This is the core of a UV detector, fixed behind a 1.5 mm front wall; 200 a year. It holds the lamp, keeps light in round the flow cell and carries a filter wheel. Datum: the cell's centre, x to the right as seen from the front, depth behind the wall's outer face, in mm.

The cell's holder, 28 wide and 64 high with corners of 3 mm radius, reaches depth 27.4. The beam, 5 across, passes it from left to right at depth 13.25. Two M4 screws from the cell's plate come through the wall at x = 0, 38.5 above and below.

The 4 W lamp has a base 9.8 across and 32 long, then a 6.5 bulb 28 long that must cross the beam. It is changed from the rear; an M4 set screw from the left, at depth 43, holds its base. The wheel, 76 x 8, turns on a 6 mm pin at depth 34.25, its near face at x = 25. It has four 2.5 mm notches at 11 radius for a click stop. A cover over the wheel is held by four M3 screws in this part's right face, 41 above and below the centre at depths 8 and 46. Two M4 studs stand on the wall at x = -49.5, 24 above and below.

Lamp, cell and wheel must stay in line, so one piece holds all three. It is milled from aluminium, which carries off the lamp's 4 W, and anodised black to swallow stray light.

A 30 x 66 mm pocket, 28 mm behind the wall's face, takes the cell's holder with 1 mm at each side and 0.4 mm at the rounded corners. The lamp's bore comes from the rear, 29 mm to the left: 10 mm for 18 mm of its base, then 8 mm for the bulb. The other 14 mm of the base stand out to pull on. The bore stops 2.5 mm short of the front, and 10 mm of metal part it from the pocket.

The beam's 5 mm hole is drilled from the right in one pass, through the pocket to the lamp's axis, so both halves line up. The right face ends 0.2 mm short of the wheel. It has an 11 mm deep hole for the pin, and one of 4.1 x 14 mm for the click stop's ball and spring. A 6 mm ear on the left takes two studs on the wall.

The model, in build123d:

```python
"""Optical block. Holds the lamp, which pulls out to the rear, shuts in the cell and carries the filter wheel. The cell's centre is at x = y = 0, with y up; z = 0 is the wall's outer face, and depth runs toward -z."""

from math import radians, sin, tan
from build123d import *

PITCH = {2.5: 0.45, 3: 0.5, 4: 0.7, 5: 0.8, 6: 1, 8: 1.25, 10: 1.5}
CLEAR = {2.5: 2.9, 3: 3.4, 4: 4.5, 5: 5.5, 6: 6.6, 8: 8.5, 10: 10.5}
SHEET = 1.5
CELL_X, CELL_Z = 86, 93
PLATE_SCREW = 38.5
CARRIER = (28, 64)
BOSS_T = 7
YOKE_T = 18
CELL_W = 12.5
BEAM_Y, BEAM_D = BOSS_T + CELL_W / 2, 5
WHEEL_X = 115
WHEEL_T = 8
WHEEL_PLAY = 0.2
FILTER_R = 21
AXLE_D = 6
WHEEL_Y = BEAM_Y + FILTER_R
DETENT_R = 11
DETENT_BALL = 4
DETENT_DEEP = 14
OPTIC_EAR, OPTIC_LEFT, OPTIC_BACK, OPTIC_H, OPTIC_EAR_T = 30, 44, 52, 94, 6
OPTIC_RIGHT = WHEEL_X - WHEEL_T / 2 - WHEEL_PLAY
OPTIC_STUDS = [(36.5, CELL_Z - 24), (36.5, CELL_Z + 24)]
LAMP_X = 57
LAMP_D = 10
LAMP_SEAT = 18
LAMP_LIT = 28
SENSOR_SCREWS = [(y, z) for z in (-41, 41) for y in (8, 46)]
X, Y, Z = Vector(1, 0, 0), Vector(0, 1, 0), Vector(0, 0, 1)
ON_BASE = (Align.CENTER, Align.CENTER, Align.MIN)


def outline(corners, plane=Plane.XY):
    """A closed sketch through corners (x, y). A third number rounds that corner, or chamfers it if it is negative."""
    points, turns = [Vector(*c[:2]) for c in corners], []
    for k, corner in enumerate(corners):
        p, size = points[k], corner[2] if len(corner) > 2 else 0
        back, on = (points[k - 1] - p).normalized(), (points[(k + 1) % len(points)] - p).normalized()
        half = radians(back.get_angle(on)) / 2
        leg = size / tan(half) if size > 0 else -size
        turns.append((p + back * leg, p + (back + on).normalized() * (size / sin(half) - size) if size > 0 else None, p + on * leg))
    with BuildSketch(plane) as sketch:
        with BuildLine():
            for (start, middle, end), following in zip(turns, turns[1:] + turns[:1]):
                if middle is not None:
                    ThreePointArc(start, middle, end)
                elif (end - start).length > 1e-6:
                    Line(start, end)
                if (following[0] - end).length > 1e-6:
                    Line(end, following[0])
        make_face()
    return sketch.sketch


def rod(d, start, way, length, mode=Mode.ADD):
    with Locations(Plane(start, z_dir=way)):
        Cylinder(d / 2, length, align=ON_BASE, mode=mode)


def block(xs, ys, zs, mode=Mode.ADD):
    with Locations((sum(xs) / 2, sum(ys) / 2, sum(zs) / 2)):
        Box(*(abs(b - a) for a, b in (xs, ys, zs)), mode=mode)


def drill(places, d, depth, plane=Plane.XY, z=0, up=False):
    """Holes from height z of a plane, downward unless up."""
    for place in places:
        rod(d, plane.from_local_coords((*place, z)), plane.z_dir * (1 if up else -1), depth, Mode.SUBTRACT)


def tap(places, d, depth, plane=Plane.XY, z=0, up=False):
    """Blind metric threads, with the tap drill's run-out beyond them."""
    drill(places, d, depth, plane, z, up)
    drill(places, d - PITCH[d], depth + 3 * PITCH[d], plane, z, up)


def window(places, size, depth, plane=Plane.XY, z=0, radius=0.8, mode=Mode.SUBTRACT):
    """Rounded rectangles, from height z of a plane downward."""
    w, h = size[0] / 2, size[1] / 2
    for x, y in places:
        extrude(outline([(x - w, y - h, radius), (x + w, y - h, radius), (x + w, y + h, radius), (x - w, y + h, radius)], plane.offset(z)), amount=depth, dir=-plane.z_dir, mode=mode)


PLATE_SCREWS = [(0, -PLATE_SCREW), (0, PLATE_SCREW)]

left, right, ear, half = OPTIC_LEFT - CELL_X, OPTIC_RIGHT - CELL_X, OPTIC_EAR - CELL_X, OPTIC_H / 2
side, lamp = Plane((right, 0, 0), x_dir=-Z, z_dir=X), [(LAMP_X - CELL_X, 0)]
with BuildPart() as part:
    block((left, right), (-half, half), (-OPTIC_BACK, -SHEET))
    block((ear, left), (-half, half), (-SHEET - OPTIC_EAR_T, -SHEET))
    window([(0, 0)], (CARRIER[0] + 2, CARRIER[1] + 2), BOSS_T + YOKE_T + 3 - SHEET, z=-SHEET, radius=5.5)
    tap(PLATE_SCREWS, 4, 10, z=-SHEET)
    drill([(x - CELL_X, z - CELL_Z) for x, z in OPTIC_STUDS], CLEAR[4], OPTIC_EAR_T, z=-SHEET)
    drill(lamp, LAMP_D, LAMP_SEAT, z=-OPTIC_BACK, up=True)
    drill(lamp, LAMP_D - 2, LAMP_SEAT + LAMP_LIT + 2, z=-OPTIC_BACK, up=True)
    drill([(0, OPTIC_BACK - LAMP_SEAT / 2)], 4, LAMP_X - OPTIC_LEFT, Plane((left, 0, 0), x_dir=-Y, z_dir=X), up=True)
    drill([(BEAM_Y, 0)], BEAM_D, OPTIC_RIGHT - LAMP_X, side)
    drill([(WHEEL_Y, 0)], AXLE_D, 11, side)
    drill([(WHEEL_Y + DETENT_R, 0)], DETENT_BALL + 0.1, DETENT_DEEP, side)
    tap(SENSOR_SCREWS, 3, 9, side)

result = part.part
```
